The stage of a walk-in photo studio stands on two floor frames. Each has a long beam at front and rear. One design must serve all four places; 160 a year.

Datum: the beam's middle; heights from the floor.

- Length 3,126 mm. Top at 87 mm, under 18 mm boards.
- Seven cross members 40 mm wide meet it at 0, ±521, ±1,042 and ±1,543 mm.
- M12 levelling feet at ±521 and ±1,530 mm, though not every beam uses them. Their nuts are DIN 929 weld nuts, which a 14.8 mm collar centres in the beam's holes. Foot and nut need 25 mm of height below the beam.
- M10 bolts tie neighbouring frames together at ±780 mm, 57 mm up, inside 20 mm sleeves.
- ST4.2 board screws at ±400, ±642 and ±1,442 mm.

Worst case: a beam without feet hangs from its neighbour by the two tie bolts, and a person puts 1,500 N on its middle or on one end. Indoor use.

There are 62 mm between foot nut and boards, so I use 40 × 60 × 2 mm steel tube on edge. It is a stock size and welds directly to the cross members.

The load on an end is the worse one, as the beam overhangs its tie bolt by 783 mm. The stress at the bolt is 1,500 × 783 / 6,240 = 188 MPa. At the foot hole 521 mm from the middle it is about 199 MPa, against 235 MPa at yield. The cross members will help, but I don't count on them.

All four beams get the same holes, used or not, so the shop saws and drills one part and can't mix them up:

- 15 mm in the underside, which takes the weld nut's collar and lets the foot's stud rise into the tube; the usual 13.5 mm clearance hole for M12 would be 1.3 mm too small for the collar
- 20.25 mm through both sides for the bolt sleeves, at mid-height where bending stress is lowest
- 3.3 mm pilots in the top for the board screws

Coating follows welding.

The part in CadQuery (millimetres):

```python
"""Floor beam. The origin is the tube's middle, 57 mm above the floor."""

import cadquery as cq

SIDES = (1, -1)  # right, left
NUT_COLLAR_HOLE = 15  # for the 14.8 collar of a DIN 929 M12 weld nut
TAPPING_PILOT = 3.3
FLOOR_TUBE = (40, 60, 2)
CRUSH = (20, 4.5)
BAY = 521  # pitch of the joists; a board covers two bays
FLOOR_HALF = 3 * BAY
BOARD_X = (-2 * BAY, 0, 2 * BAY)
BOARD_SCREW_X = 400
BEAM_FEET_X = (-1530, -BAY, BAY, 1530)
TIE_X = 780


def tube(size, length):
    """Rectangular tube along x, about its middle: width along y, height along z."""
    w, h, wall = size
    outer = cq.Workplane("XY").box(length, w, h).edges("|X").fillet(1.5 * wall)
    inner = (
        cq.Workplane("XY")
        .box(length, w - 2 * wall, h - 2 * wall)
        .edges("|X")
        .fillet(wall / 2)
    )
    return outer.cut(inner)


def make_floor_beam():
    w, h, _ = FLOOR_TUBE
    feet = (
        cq.Workplane("XY", origin=(0, 0, -h / 2))
        .pushPoints([(x, 0) for x in BEAM_FEET_X])
        .circle(NUT_COLLAR_HOLE / 2)
        .extrude(4)
    )
    ties = (
        cq.Workplane("XZ")
        .pushPoints([(s * TIE_X, 0) for s in SIDES])
        .circle((CRUSH[0] + 0.25) / 2)
        .extrude(w / 2 + 1, both=True)
    )
    screws = (
        cq.Workplane("XY", origin=(0, 0, h / 2))
        .pushPoints([(x + s * BOARD_SCREW_X, 0) for x in BOARD_X for s in SIDES])
        .circle(TAPPING_PILOT / 2)
        .extrude(-4)
    )
    return tube(FLOOR_TUBE, 2 * FLOOR_HALF).cut(feet).cut(ties).cut(screws)


result = make_floor_beam()
```
